Upper half of the skin over a humanoid robot's shoulder link, 8,000 a year for left and right. The datum is the centre of the trunk drive's output face. The link's own drive lies fore and aft, 66 mm in diameter, with its axis 47 mm outward and 26 mm below the datum. The lower half meets this one on the plane through the datum and that axis, and takes three 2.2 mm tapping screws 91 mm from the datum along the plane: one in the middle and one 16 mm to each side.

The drive's housing has flutes 2 mm deep along it, one of them square to that plane. A cast steel bracket inside the cover joins the two drives. It starts at the datum, carries the link's drive by its rear on a round plate 67.2 mm across, and has no posts or threads for a cover. The upper arm hangs on the front of that drive and straddles it with two cheeks, whose inner faces are 32 mm from the middle. They swing from 13° inward to 142° outward. The trunk's rim stands 1 mm past the datum plane. Nothing else is near to fasten to, and the cover must not creep round the drive.

The bracket has no place for a cover's screws, so the cover must hold on to the drive itself. Two ribs inside, 10 mm either side of the middle, are hollowed to the 66 mm housing, and each has a 2.8 mm tooth that stands in the flute. Once the three screws pull the halves together, the cover can't turn. Along the drive only the ribs' grip would hold it, and a slip of about 2 mm would bring it against a cheek: a dab of alkoxy silicone, which doesn't attack PC-ABS, fixes it there. The ribs bear on the housing, so the silicone goes where there is room, in the flute round each tooth. It is put in before the cover goes on. The arm with its cheeks comes later, so the cover is set from its own drive: its front edge is kept 2 mm behind that drive's output face, which is 32 mm from the middle, until the silicone has cured.

The arm's cheeks set the width. Where they sweep, the cover is 60 mm wide, which leaves about 2 mm a side; toward the trunk it widens to some 74 mm. The outer end is rounded to about 41 mm, roughly about the drive's axis. Side openings of 68.4 mm clear the housing by 1.2 mm and the bracket's plate by 0.6 mm. At the trunk the edge stops 2 mm past the datum, 1 mm from the rim.

The shape is the same to front and rear, so a single mould makes both shoulders' covers. PC-ABS, 2.4 mm thick, comes out of a two-plate mould with the screw wells along the pull.

Over the drive's axis the skin is squarer than toward the trunk, with 12 as the exponent of its section. With 7 the side openings would cut into its rounded shoulders, and the wall would thin to nothing at its edges, 30 mm from the middle. With 12 the skin is about 36.0 mm high there, and the openings reach 34.2 mm, which leaves about 1.8 mm. The lower half's designer is asked for the same 12 in the last two of the skin's rows, so that the two outlines meet round the outer end.

CAD program (CadQuery, mm):

```python
"""Shoulder top cover. The origin is the datum. X runs in the parting plane to the axis of the link's own drive, 29 degrees below outward;
Y runs along that drive, and Z along the pull of the mould."""

import math
import cadquery as cq

SHOULDER_OUT, SHOULDER_DROP = 47, 26  # from the datum to the axis of the link's own drive
WALL, DRAFT = 2.4, 1.5  # of the moulded covers
FAR, SPANS = 400, 20
KNOTS = [0] * 4 + list(range(2, SPANS - 1)) + [SPANS] * 4


def slant(degrees):
    return math.tan(math.radians(degrees))


def polar(r, degrees, about=(0, 0)):
    return about[0] + r * math.cos(math.radians(degrees)), about[1] + r * math.sin(math.radians(degrees))


def bspline(poles):
    """The cubic curve with these poles, through its points at the knots."""
    parameters, points = KNOTS[3:-3], []
    for i, u in enumerate(parameters):
        k = min(i, len(parameters) - 2)
        d = poles[k:k + 4]
        for r in (1, 2, 3):
            for j in range(3, r - 1, -1):
                t0, t1 = KNOTS[j + k], KNOTS[j + k + 4 - r]
                d[j] = d[j - 1] * ((t1 - u) / (t1 - t0)) + d[j] * ((u - t0) / (t1 - t0))
        points.append(d[3])
    tangents = [(poles[1] - poles[0]) * 1.5, (poles[-1] - poles[-2]) * 1.5]
    return cq.Edge.makeSpline(points, tangents=tangents, parameters=parameters, scale=False)


def section(x, half, z1, n, mid, slope, rake):
    """The outline across X at x, above its widest line. n: 2 an ellipse, 6 nearly square.
    slope, rake: its draft across and along X."""
    high = z1 - mid
    lean = min(slope * high, 0.6 * half)
    turns = [k * math.pi / SPANS for k in range(SPANS + 1)]
    rises = [0, *(math.sin(t) ** (2 / n) for t in turns[1:-1]), 0]
    poles = [cq.Vector(x + rake * high * r, (half - lean * r) * math.copysign(abs(math.cos(t)) ** (2 / n), math.cos(t)), mid + high * r)
             for t, r in zip(turns, rises)]
    return cq.Wire.assembleEdges([bspline(poles), cq.Edge.makeLine(cq.Vector(x, -half, mid), cq.Vector(x, half, mid))])


def rounded(row, depth):
    """Rows that close the far end over depth: a barrel about Y whose edge is as round as the section's."""
    x, half, z0, z1, n = row
    out = []
    for f in (0.1, 0.2, 0.3, 0.4, 0.5, 0.6, 0.7, 0.8, 0.87, 0.93, 0.97, 0.99, 1):
        up = (1 - (1 - f * f) ** (n / 2)) ** (1 / n)
        out.append((x - depth * (1 - math.sqrt(1 - f * f)), half * up, z0 * f, z1 * f, n))
    return out[::-1]


def even(rows):
    """Rows at even steps, on curves that pass through the given ones and never overshoot them."""
    steps = [math.hypot(b[0] - a[0], max(abs(v - u) for u, v in zip(a[1:4], b[1:4]))) for a, b in zip(rows, rows[1:])]
    rates = [[(v - u) / h for u, v in zip(a, b)] for a, b, h in zip(rows, rows[1:], steps)]
    slopes = [rates[0], *([2 * p * q / (p + q) if p * q > 0 else 0 for p, q in zip(a, b)] for a, b in zip(rates, rates[1:])), rates[-1]]
    out, count = [], min(max(round(sum(steps) / 9), 12), 30)
    for i in range(count):
        s, k = i * sum(steps) / (count - 1), 0
        while k < len(steps) - 1 and s > steps[k]:
            s, k = s - steps[k], k + 1
        t, h = s / steps[k], steps[k]
        out.append([(1 + 2 * t) * (1 - t) ** 2 * a + t * (1 - t) ** 2 * h * p + t * t * (3 - 2 * t) * b + t * t * (t - 1) * h * q
                    for a, b, p, q in zip(rows[k], rows[k + 1], slopes[k], slopes[k + 1])])
    return out


def neighbours(rows):
    return [(rows[max(k - 1, 0)], rows[min(k + 1, len(rows) - 1)]) for k in range(len(rows))]


def body(rows, inset, depth):
    """The half above Z = 0 of a smooth solid through rows (x, half width, z0, z1, n), closed over depth at its far end.
    With inset: the room so far under the skin, which reaches 1 past the parting and past the open end."""
    rows = [(r[0], *(r[i] + inset * math.hypot(1, (b[i] - a[i]) / (b[0] - a[0])) * (-1) ** i for i in (1, 2, 3)), r[4])
            for r, (a, b) in zip(rows, neighbours(rows))]
    first = (rows[0][0] - bool(inset), *rows[0][1:])
    last = (rows[-1][0] - inset, *rows[-1][1:])
    rows = even([first, *rows[1:-1], *rounded(last, depth - inset)])
    steep = [min(math.hypot(1, abs(b[1] - a[1]) / (b[0] - a[0])), 4) for a, b in neighbours(rows)]
    middle, half = (rows[-1][0] + rows[0][0]) / 2, (rows[-1][0] - rows[0][0]) / 2
    return cq.Solid.makeLoft([section(x, y, z1, n, -int(bool(inset)), slant(DRAFT) * s, slant(0.8) * (middle - x) / half)
                              for (x, y, z0, z1, n), s in zip(rows, steep)])


def drafted(x, y, length, width, z0, z1=80, taper=0.55):
    """A rectangle about (x, y) at z0 that widens by taper degrees toward z1."""
    def wedge(plane, size):
        low, high = size / 2, size / 2 + (z1 - z0) * slant(taper)
        return (cq.Workplane(plane, origin=(x, y, 0))
                .polyline([(-low, z0), (low, z0), (high, z1), (-high, z1)]).close()
                .extrude(20, both=True))
    return wedge("XZ", length).intersect(wedge("YZ", width))


def hull(*circles):
    """The outline in X and Z round circles (x, z, r) that are given anticlockwise."""
    pairs = list(zip(circles, circles[1:] + circles[:1]))
    out = [math.degrees(math.atan2(b[1] - a[1], b[0] - a[0]) - math.acos((a[2] - b[2]) / math.dist(a[:2], b[:2]))) for a, b in pairs]
    outline = cq.Workplane("XZ").moveTo(*polar(circles[0][2], out[0], circles[0][:2]))
    for (a, b), here, ahead in zip(pairs, out, out[1:] + out[:1]):
        arc = [polar(b[2], here + (ahead - here) % 360 * k / 2, b[:2]) for k in range(3)]
        outline = outline.lineTo(*arc[0]).threePointArc(arc[1], arc[2])
    return outline.close()


SOCKET_PROUD = 1
SHOULDER_REACH = math.hypot(SHOULDER_OUT, SHOULDER_DROP)
SHOULDER_ROWS = [(-20, 37, -33, 33, 3.2), (5, 37, -33, 34, 3.3), (28, 36, -35, 36, 4), (50, 35, -37, 37, 12), (96, 35, -37, 37, 12)]  # 12: a rounder section leaves no wall over the side openings
FORK = 30  # half the cover's width between the arm's cheeks
LARGE_D = 66  # of the drive module's housing
SCREW_D, HEAD_D, FLOOR = 2.2, 4.8, 1.6


def socket_side(past=0):
    inward = cq.Vector(-SHOULDER_OUT, 0, -SHOULDER_DROP).normalized()
    return cq.Solid.makeCylinder(FAR, FAR, inward * (past - SOCKET_PROUD - 1), inward)


def shoulder_skin(inset=0.0):
    return cq.Workplane(obj=body(SHOULDER_ROWS, inset, 41)).cut(cq.Workplane(obj=socket_side(int(bool(inset)))))


def pin(x, y, d):
    """A round core from the parting outward, with draft."""
    return cq.Workplane(obj=cq.Solid.makeCone(d / 2, d / 2 + 120 * slant(0.7), 120, cq.Vector(x, y, 0), cq.Vector(0, 0, 1)))


def well(x, y):
    """The room for a screw's head and its driver, and the hole in its floor."""
    outline = [(0, -1), (SCREW_D + 0.3, -1), (SCREW_D + 0.3, FLOOR), (HEAD_D, FLOOR), (HEAD_D + 240 * slant(0.7), FLOOR + 120), (0, FLOOR + 120)]
    return (cq.Workplane("XZ", origin=(x, y, 0))
            .polyline([(d / 2, z) for d, z in outline]).close()
            .revolve(360, (0, 0), (0, 1)))


def beside(outline):
    """Both sides of a barrel past its width, inside an outline in X and Z."""
    between = (cq.Workplane("YZ")
               .polyline([(FORK, 0), (FORK + 1, 80), (-FORK - 1, 80), (-FORK, 0), (-FORK - 1, -80), (FORK + 1, -80)]).close()
               .extrude(FAR, both=True))
    return outline.extrude(60, both=True).cut(between)


def barrel_mouths(x):
    return (cq.Workplane("XZ", origin=(x, 0, 0)).workplane(offset=20)
            .circle(LARGE_D / 2 + 1.2).extrude(20)
            .mirror("XZ", union=True))


def barrel_keys(x):
    """Saddles whose hollow grips the module's housing, with a tooth that stands in one of the housing's flutes,
    in silicone that keeps the cover from sliding along it."""
    housing = cq.Workplane("XZ", origin=(x, 0, 0)).circle(LARGE_D / 2).extrude(20, both=True)
    saddles = [drafted(x, y, 22, 1.1, 0.4 * LARGE_D).cut(housing) for y in (10, -10)]
    teeth = [drafted(x, y, 2.8, 1, LARGE_D / 2 - 1.6) for y in (10, -10)]
    return saddles + teeth


def make_shoulder_top_cover():
    x = SHOULDER_REACH
    screws = [(x + 37.3, y) for y in (-16, 0, 16)]

    # the room under the skin, less what stands inward
    room = shoulder_skin(WALL)
    for core in [*(pin(*p, HEAD_D + 1.1 * WALL) for p in screws), *barrel_keys(x)]:
        room = room.cut(core)
    room = cq.Workplane(obj=max(room.solids().vals(), key=lambda s: s.Volume()))

    swept = hull((x + 40, 0, 30), (x + 24, 40, 36), (x, 0, 36))
    cover = shoulder_skin().cut(room).cut(beside(swept)).cut(barrel_mouths(x))
    for p in screws:
        cover = cover.cut(well(*p))
    return cover


result = make_shoulder_top_cover()
```
